Two pressure switches have to hang below a chiller's top rail, where a technician can read and set them from the open side. Design what holds them.

Datum: z = 0 at the rail's underside, y = 0 at the plane of the switches' backs, y positive outward, x = 0 at the switches' middle.

The rail is 25.4 mm wide, from y = 30.1 to 55.5, and offers two M5 threads from below at x = ±28, y = 42.8. The switches' middles are at z = -79.6 and -215.6. Each is 69 mm wide, 92 mm high and 48 mm deep, weighs 0.38 kg, and takes two M4 screws from behind, 25 mm apart one above the other.

Thin metal tubes run to the switches, so a push of 50 N on the lower one should move it no more than 5 mm. Dry, warm air. 150 a year.

The stiffness limit decides this part. A single angle, with a short leg under the rail and a long web behind both switches, needs one bend and leaves the switches' fronts clear.

I make it 85 mm wide from 5052 aluminium, which bends well and needs no paint here. With 5 mm of thickness a 50 N push at the lower switch, 213 mm below the leg, bends the web by 50 x 213³ / (3 x 70,000 x 885) = 2.6 mm. The leg bends too, over the 45 mm from the bolts to the web, and adds about 1.6 mm, so the switch moves 4.2 mm. A 3 mm sheet would give 12 mm in the web alone. The stress is about 35 MPa across the two rail holes, far below yield.

The leg reaches to the rail's outer face at y = 55.5, so it bears on the whole width. The web ends at z = -270.6, a little below the lower switch. Holes are 6 mm for M5 and 4.5 mm for M4, which leaves play for lining up. The inner bend radius is 7.5 mm, one and a half times the thickness, so that the sheet does not crack.

CAD program (FreeCAD, mm):

```python
"""Switch bracket. Hangs under the top rail; the origin is at the rail's underside, over the web's face. Here y points inward, opposite to the brief's, so the leg runs toward -y."""

import FreeCAD as App
import Part
from FreeCAD import Vector

PX = Vector(1, 0, 0)
PY = Vector(0, 1, 0)
DOWN = Vector(0, 0, -1)
SIDES = (-1, 1)
FRAME_HOLE = 6
TUBE = 25.4
FRAME_W = 495
FRAME_H = 914
PAD_T = 2
CASTER_T = 8
BASE_Z = PAD_T + CASTER_T
TOP_Z = BASE_Z + FRAME_H
SIDE_Y = FRAME_W / 2
POST_Y = SIDE_Y - TUBE / 2
SWITCH_X = -50
SWITCH_BACK = -192
SWITCH_Z = (819, 683)
BRACKET_W, BRACKET_T, BRACKET_END = 85, 5, 628
BRACKET_SCREW_X = [SWITCH_X + s * 28 for s in SIDES]
SWITCH_SCREW_Z = [z + s * 12.5 for z in SWITCH_Z for s in SIDES]


def drill(shape, starts, way, d, depth):
    return shape.cut([Part.makeCylinder(d / 2, depth, Vector(*start), way) for start in starts])


def round_edge(shape, middle, radius):
    """Fillet the edge whose midpoint is at middle."""
    edges = [e for e in shape.Edges if e.CenterOfMass.distanceToPoint(middle) < 0.001]
    return shape.makeFillet(radius, edges)


t, top = BRACKET_T, TOP_Z - TUBE
front, bottom = -SIDE_Y - SWITCH_BACK, BRACKET_END - top

# L profile, flange under the rail and web hanging down
profile = [(front, 0), (t, 0), (t, bottom), (0, bottom), (0, -t), (front, -t), (front, 0)]
wire = Part.makePolygon([Vector(-BRACKET_W / 2, y, z) for y, z in profile])
bracket = Part.Face(wire).extrude(PX * BRACKET_W)

# Bend, inside and outside
bracket = round_edge(bracket, Vector(0, 0, -t), 1.5 * t)
bracket = round_edge(bracket, Vector(0, t, 0), 2.5 * t)

bracket = drill(bracket, [(x - SWITCH_X, -POST_Y - SWITCH_BACK, 0) for x in BRACKET_SCREW_X], DOWN, FRAME_HOLE, t)
bracket = drill(bracket, [(0, 0, z - top) for z in SWITCH_SCREW_Z], PY, 4.5, t)

result = bracket
Part.show(result)
```
